Eight of these plates, four spaced one behind another on each jaw, form the gripping fingers of a small claw; 80,000 a year are needed, and one shape should serve both jaws. The datum is the outer of two M3 screws that hold the front plate to its arm. The second screw is 7 mm nearer the jaw's axis, which lies 34 mm from the datum on the same line, and the arm ends 4 mm beyond the datum. M3 standoffs, 5 mm across flats, join the plates. When closed, that line leans 4.6° outward, the two axes are 27.8 mm apart, and the tips must meet about 71 mm below them. The fingers also cradle a 40 mm round object 45 mm below the axes. A blocked tip sees 15 N. No edge may come within 18.5 mm of the axis, even with the plate moved 1.5 mm toward it.

At 80,000 a year a progressive die is the obvious tool, so the plate is a flat blank of 2 mm aluminium 6061-T6. Being flat, it can be turned over for the other jaw.

The screws' line leans outward, while the tips must meet in the middle. The finger therefore turns 28.5° inward from that line. The bend leaves a hollow between heel and tip for round objects.

The gripping edge has scallops of 1.7 mm radius, with crests rounded to 0.7 mm. Two standoff holes, 20 mm apart, keep the plates from turning on each other. The first is about 9 mm from the datum, so its screw head clears the end of the arm.

The heel stays 20.4 mm from the axis, or 18.9 mm when moved back.

If one plate took the whole 15 N in its own plane, the section at the scallop near the first standoff, 8.1 mm wide, would see 15 × 28 / 21.9 = 19 MPa.

The part in CadQuery (millimetres):

```python
"""Finger plate: origin at the standoff hole nearer the arm, x toward the tip, y outward. The brief's datum is OUTER_MOUNT_HOLE."""

import math
import cadquery as cq

SHEET = 2
M3_HOLE = 3.2
EDGE_R = 1  # on the plain corners of a blank
SLOT_SCREW_PITCH = 7
FINGER_ANGLE = 28.5  # turned inward from the line of the two arm screws
FINGER_BACK = [(33.1, -2.3, 0.7), (26.6, 2.7, EDGE_R), (2.3, 5.2, EDGE_R), (-14, 2, 8), (-19.7, -5, 10), (-19.7, -13, 1.8)]
FINGER_EDGE = [(-14.6, -11.4), (-9.4, -11.1), (-5.6, -7.3), (-1.4, -5.1), (3.1, -4.3), (7.7, -4.7), (11.4, -6.4), (16.2, -5.3), (28.4, -2.7)]
SCALLOPS = [(-14.9, -11.9), (-10.6, -11.4), (-5.3, -8), (-1.4, -5.7), (3.1, -4.7), (7.7, -5.2), (16.2, -5.8), (20.4, -4.9), (24.5, -4.1), (28.6, -3.3)]
SCALLOP_R = 1.7
CREST_R = 0.7
STACK_SCREW_PITCH = 20
SPARE_FINGER_HOLE = (12.5, -0.3)
OUTER_MOUNT_HOLE = (-8.8, -2.1)  # for the arm screw farther from the jaw's axis


def polar(radius, degrees, centre=(0, 0)):
    return centre[0] + radius * math.cos(math.radians(degrees)), centre[1] + radius * math.sin(math.radians(degrees))


MOUNT_HOLES = [OUTER_MOUNT_HOLE, polar(-SLOT_SCREW_PITCH, FINGER_ANGLE, OUTER_MOUNT_HOLE)]
STACK_HOLES = [(0, 0), (STACK_SCREW_PITCH, 0)]


def rounded_polygon(corners):
    """An outline through (x, y, radius) corners."""
    points = [corner[:2] for corner in corners]
    shape = cq.Sketch().polygon([*points, points[0]])
    for x, y, radius in corners:
        if radius:
            shape = shape.reset().vertices(cq.selectors.NearestToPointSelector((x, y, 0))).fillet(radius)
    return shape.reset()


blank = rounded_polygon(FINGER_BACK + [(x, y, 0) for x, y in FINGER_EDGE])
outline = (
    blank.push(SCALLOPS)
    .circle(SCALLOP_R, mode="s")
    .reset()
    .clean()
    .vertices(cq.selectors.BoxSelector((-17, -14, -1), (31, -2, 1)))  # the crests of the scalloped edge
    .fillet(CREST_R)
    .reset()
)

result = (
    cq.Workplane("XY")
    .placeSketch(outline)
    .extrude(SHEET)
    .faces(">Z")
    .workplane(origin=(0, 0, 0))
    .pushPoints([*STACK_HOLES, *MOUNT_HOLES, SPARE_FINGER_HOLE])
    .hole(M3_HOLE)
)
```
